A toy cannon's pellet tray needs a cover through which 6 mm pellets are poured in, and which keeps them in while a moving fin stirs them at every shot. The tray's rim measures 57.5 × 36.6 mm outside, and its opening 53.7 × 32.6 mm. Measured down from the rim along the middle, the floor lies 11.3 mm deep at the front end and 6.7 mm at the rear. Pellets must lie in one layer, since a packed tray jams. Nothing stands above the cover, and it bears no load but handling, indoors. Twenty are wanted each year.

Keeping a single layer is the hard part, and the fill hole does it. The hole is 13.5 mm wide, about two pellets, and lies 14.5 mm behind the middle, where the floor is 7.7 mm below the rim. A collar round it reaches 0.3 mm below the rim and leaves about 7 mm: one layer of 6 mm pellets rolls away under it, but a second can't be pushed in. The same collar stops stirred pellets that run along the cover's underside toward the hole.

The cover is a shallow PLA dome that rises 4.1 mm, hollowed to a shell of 1.6 mm so that pellets have headroom toward the shallow rear. It is printed dome up in fine layers, because coarse ones would show as steps on so flat a curve; supports fill the hollow and stand under the edge.

A lip 1.2 mm deep drops into the tray with 0.2 to 0.3 mm of play and centres the cover for gluing.

The model, in FreeCAD:

```python
"""Hopper cover."""

import FreeCAD as App
import Part
from FreeCAD import Vector

PLAY = 0.2  # a side, between prints that plug together
HOPPER_L = 57.5
HOPPER_W = 36.6
HOPPER_WALL = 2
HOPPER_R = 1.5
DOME_R, DOME_H, COVER_T, COVER_LIP, FILL_X, FILL_D = 200, 4.1, 1.6, 1.2, 14.5, 13.5
FILL_LOW = -0.3  # a collar under the fill hole keeps stirred pellets in and the tray from being packed

lip_l, lip_w = HOPPER_L - 2 * (HOPPER_WALL + PLAY), HOPPER_W - 2 * (HOPPER_WALL + PLAY)
dome_centre = Vector(0, 0, DOME_H - DOME_R)

hollow_l, hollow_w = lip_l - 2 * COVER_LIP, lip_w - 2 * COVER_LIP
hollow = Part.makeBox(hollow_l, hollow_w, 4 * DOME_H, Vector(-hollow_l / 2, -hollow_w / 2, -2 * DOME_H))
hollow = hollow.common(Part.makeSphere(DOME_R - COVER_T, dome_centre, Vector(0, 1, 0)))
hollow = hollow.cut(Part.makeCylinder(FILL_D / 2 + COVER_LIP, 2 * DOME_H, Vector(FILL_X, 0, FILL_LOW)))

cover = Part.makeBox(HOPPER_L, HOPPER_W, 2 * DOME_H, Vector(-HOPPER_L / 2, -HOPPER_W / 2, 0))
cover = cover.makeFillet(HOPPER_R, [e for e in cover.Edges if e.BoundBox.ZLength > DOME_H])
cover = cover.common(Part.makeSphere(DOME_R, dome_centre, Vector(0, 1, 0)))
lip = Part.makeBox(lip_l, lip_w, COVER_LIP, Vector(-lip_l / 2, -lip_w / 2, -COVER_LIP))
cover = cover.fuse(lip).removeSplitter()
cover = cover.cut(hollow)
cover = cover.cut(Part.makeCylinder(FILL_D / 2, 4 * DOME_H, Vector(FILL_X, 0, -2 * DOME_H)))

result = cover.removeSplitter()
Part.show(result)
```
